Two columns carry the robot's head, and this part joins them at the top. It supports the upper deck with 8 kg of equipment and about 5 kg of head, and it takes the head's leads across.

Datum: floor under the axle's middle, y rearward. The columns' inner faces stand at x ±133, with M4 screws coming through from outside at (y, z) = (68, 1030), (84, 1095), (143, 1030), (143, 1095). Harnesses enter there through 20 mm grommets at (115, 1062). The deck's underside is at z 1112, with M4 from above at x ±115, y 46 and 184.

Leads leave forward to a sonar array and camera, through three 20 mm grommets. The array ends at y 53, so only parts close under the deck may go further forward. The gripper rises to z 858. Forty are needed a year.

The leads need a channel and the columns need a stiff tie, and an open-topped trough gives both. I fold it from 2 mm 5052: a floor, two walls 120 mm apart over their outer faces and 100 mm high in all, with the deck as its lid.

The load hardly matters. 130 N in the middle of 266 mm is 8.6 N m, about 1.3 MPa in the two walls. The height serves to spread the column screws, 65 mm apart, against the tower's sideways racking.

Each wall ends in a 46.5 mm tab that lies on the column. Between the tabs 27 mm stay free for the harness grommet. Along the top, 20 mm lips turn outward to meet the deck's screws, so the trough stays open for laying leads.

Clinch nuts sit in tabs and lips, because nobody can hold a nut in there later. The front wall has the three grommet holes and a group of air holes.

The model, in build123d:

```python
"""Crossbeam. Its origin lies in the middle of its front lower edge, at (0, 55, 1012) from the datum on the floor."""

import math
from build123d import *

SIDES = (1, -1)
X, Y, Z = Vector(1, 0, 0), Vector(0, 1, 0), Vector(0, 0, 1)
DOWN = (Align.CENTER, Align.CENTER, Align.MAX)


def sin(degrees):
    return math.sin(math.radians(degrees))


def cos(degrees):
    return math.cos(math.radians(degrees))


def seat(at, out, across=None):
    """The place of a fastener or a panel part: z points out of the face that it bears on."""
    return Location(Plane(origin=at, x_dir=across, z_dir=out))


def each(homes, seats):
    return [home * s for home in homes for s in seats]


THIN = 1.5
SHEET = 2  # this beam and the columns' inner walls
PLATE = 3  # the upper deck
BEND_R = {THIN: 1.5, SHEET: 2, PLATE: 4}  # inside
EDGE_R = 2  # free corners of blanks
CLINCH = {3: 4.2, 4: 5.4, 5: 6.4}  # holes of self-clinching nuts and standoffs
BODY_HALF = 133
GROMMET_HOLE = 20
HEAD_Z = 1112  # underside of the upper deck
GRILLE_D = 3.2
GRILLE_PITCH = (7.7, 7.3)
BEAM_AT, BEAM_D, BEAM_H, BEAM_LIP, BEAM_TAB = Pos(0, 55, 1012), 120, 100, 20, 46.5
BEAM_SCREWS = [[seat((s * (BODY_HALF + SHEET), y, z), X * s) for y, z in ((68, 1030), (84, 1095), (143, 1030), (143, 1095))] for s in SIDES]
BEAM_WIRE_HOLES = [seat((x, 55, z), -Y) for x, z in ((0, 1088), (66, 1030), (-66, 1030))]
UPPER_DECK_SCREWS = [seat((s * 115, y, HEAD_Z + PLATE), Z) for s in SIDES for y in (46, 184)]


def folded(thickness, into, *panels):
    """A bent sheet. The panels are the flat faces of one side, drawn to their sharp corners; where two share an edge the sheet is bent.
    The metal lies behind the first panel in the direction into."""
    corners = [[Vector(p) for p in panel] for panel in panels]
    sides = [list(zip(c, c[1:] + c[:1])) for c in corners]
    normals = [sum((a.cross(b) for a, b in s), Vector()).normalized() for s in sides]
    metal, set_back, bends = {0: Vector(into).normalized()}, [[0.0] * len(c) for c in corners], []
    for child in range(1, len(panels)):
        for parent, i, j in ((p, i, j) for p in range(child) for i in range(len(sides[p])) for j in range(len(sides[child]))):
            (a, b), (c, d) = sides[parent][i], sides[child][j]
            along = (b - a).normalized()
            low, high = sorted(((c - a).dot(along), (d - a).dot(along)))
            low, high = max(low, 0), min(high, (b - a).length)
            if max((c - a).cross(along).length, (d - a).cross(along).length) < 1e-4 and high - low > 1:
                break
        else:
            raise ValueError(f"panel {child} shares no edge with an earlier one")
        back, on = normals[parent].cross(along), normals[child].cross((d - c).normalized())
        angle, way = (-back).get_angle(on), 1 if on.dot(metal[parent]) > 0 else -1
        radius = BEND_R[thickness] + (thickness if way > 0 else 0)
        metal[child] = back * way * sin(angle) + metal[parent] * cos(angle)
        set_back[parent][i] = set_back[child][j] = radius * math.tan(math.radians(angle / 2))
        bends.append((parent, i, child, j, a + back * set_back[parent][i], along, back, low, high, angle, way * radius))
    solids = []
    for k, edges in enumerate(sides):
        ways = [(b - a).normalized() for a, b in edges]
        corners[k] = [a + (ways[i] * set_back[k][i - 1] - ways[i - 1] * set_back[k][i]) / ways[i - 1].cross(ways[i]).dot(normals[k]) for i, (a, _) in enumerate(edges)]
        face = Face(Wire.make_polygon(corners[k]))
        free = [p for i, p in enumerate(corners[k]) if not set_back[k][i - 1] + set_back[k][i] and ways[i - 1].get_angle(ways[i]) > 30]
        free = [v for v in face.vertices() if any((Vector(v) - p).length < 1e-6 for p in free)]
        solids.append(Solid.extrude(face.fillet_2d(EDGE_R, free) if free else face, metal[k] * thickness))
    for parent, i, child, j, start, along, back, low, high, angle, radius in bends:
        for k, n in ((parent, i), (child, j)):
            ends = [(corners[k][m % len(corners[k])] - start).dot(along) for m in (n, n + 1)]
            low, high = max(low, min(ends)), min(high, max(ends))
        p, q, deep = start + along * low, start + along * high, metal[parent] * thickness
        axis = Axis(start + metal[parent] * radius, metal[parent].cross(back) * radius)
        solids.append(Solid.revolve(Face(Wire.make_polygon([p, q, q + deep, p + deep])), angle, axis))
    return solids[0].fuse(*solids[1:], tol=1e-5).clean() if bends else solids[0]


def flange(a, b, reach):
    """A square-ended panel on the edge from a to b."""
    return [Vector(a), Vector(b), Vector(b) + reach, Vector(a) + reach]


def within(home, seats):
    """Places of the robot as seen from a piece that stands at home."""
    return [home.inverse() * s for s in seats]


def bore(seats, diameter, depth=8):
    with Locations(*[s * Pos(0, 0, 0.5) for s in seats]):
        Cylinder(diameter / 2, depth + 0.5, align=DOWN, mode=Mode.SUBTRACT)


top = BEAM_H - SHEET
panels = [flange((-BODY_HALF + 5, 0, 0), (BODY_HALF - 5, 0, 0), Y * BEAM_D)]
for y, way in ((0, 1), (BEAM_D, -1)):
    panels.append(flange((-BODY_HALF, y, 0), (BODY_HALF, y, 0), Z * top))
    panels.append(flange((-BODY_HALF + 8, y, top), (BODY_HALF - 8, y, top), Y * -way * BEAM_LIP))
    panels += [flange((s * BODY_HALF, y, 7), (s * BODY_HALF, y, BEAM_H - 7), Y * way * BEAM_TAB) for s in SIDES]
with BuildPart() as beam:
    add(folded(SHEET, Z, *panels))
    bore(within(BEAM_AT, BEAM_SCREWS[0] + BEAM_SCREWS[1]), CLINCH[4])
    bore(within(BEAM_AT, UPPER_DECK_SCREWS), CLINCH[4])
    bore(within(BEAM_AT, BEAM_WIRE_HOLES), GROMMET_HOLE)
    bore(each([seat((-108, 0, 24), -Y, X)], GridLocations(*GRILLE_PITCH, 4, 3).local_locations), GRILLE_D)  # air holes

result = beam.part
```
